A tracked robot climbs stairs on cross bars fixed to its chains. Each bar needs a soft, gripping body that gives way over an edge and springs back.

- It lies in an aluminium channel, 20 mm wide inside with sides 9 mm high, and must stand well above them.
- The track is 80 mm wide.
- A flat metal bar, 8 × 3 mm and 78 long, holds it down from inside. Two M4 screws come up through the channel's floor into that bar, 32.7 mm to either side of the middle.
- One bar may carry 320 N on a stair's edge, and a side of the robot pulls with up to 700 N.
- Dust, grit, cold and sunlight.
- Worn ones are replaced by hand, one at a time.
- 236 a year, without any mould.

At 236 a year and no mould, the body has to come from something sold by the metre. Hose fits: it is round where it meets the edge, hollow so that it gives, and open for the clamping bar.

I take EPDM hose, 19 mm outside with a 2 mm wall. It drops into the 20 mm channel and stands 10 mm above its sides. The 15 mm bore takes the 8 × 3 bar with room to flatten.

EPDM stands cold, ozone and sunlight. It swells in mineral oil, so the chains beside it need a dry lubricant.

Each piece is cut to 80 mm, the full track width. Two 4.5 mm holes, 32.7 mm either side of the middle, go through the lower wall only. The tread stays whole, and the screws never reach the ground.

The model, in CadQuery:

```python
"""Main cleat hose."""

import cadquery as cq

CLEAR = {3: 3.4, 4: 4.5, 5: 5.5, 6: 6.6, 8: 9}  # ISO 273 medium
TAB_HOLE = 12.7
MAIN_W = 80
HOSE_D, HOSE_WALL = 19, 2
CHAIN_GAUGE = 40  # between the two chains of a main track

MAIN_SCREW = CHAIN_GAUGE / 2 + TAB_HOLE

length = MAIN_W
spread = MAIN_SCREW

hose = (
    cq.Workplane("XY")
    .circle(HOSE_D / 2)
    .circle(HOSE_D / 2 - HOSE_WALL)
    .extrude(length / 2, both=True)
    .copyWorkplane(cq.Workplane("XZ", origin=(0, -HOSE_D / 2, 0)))
    .pushPoints([(0, side * spread) for side in (-1, 1)])
    .hole(CLEAR[4], HOSE_D / 2)
)

result = hose
```
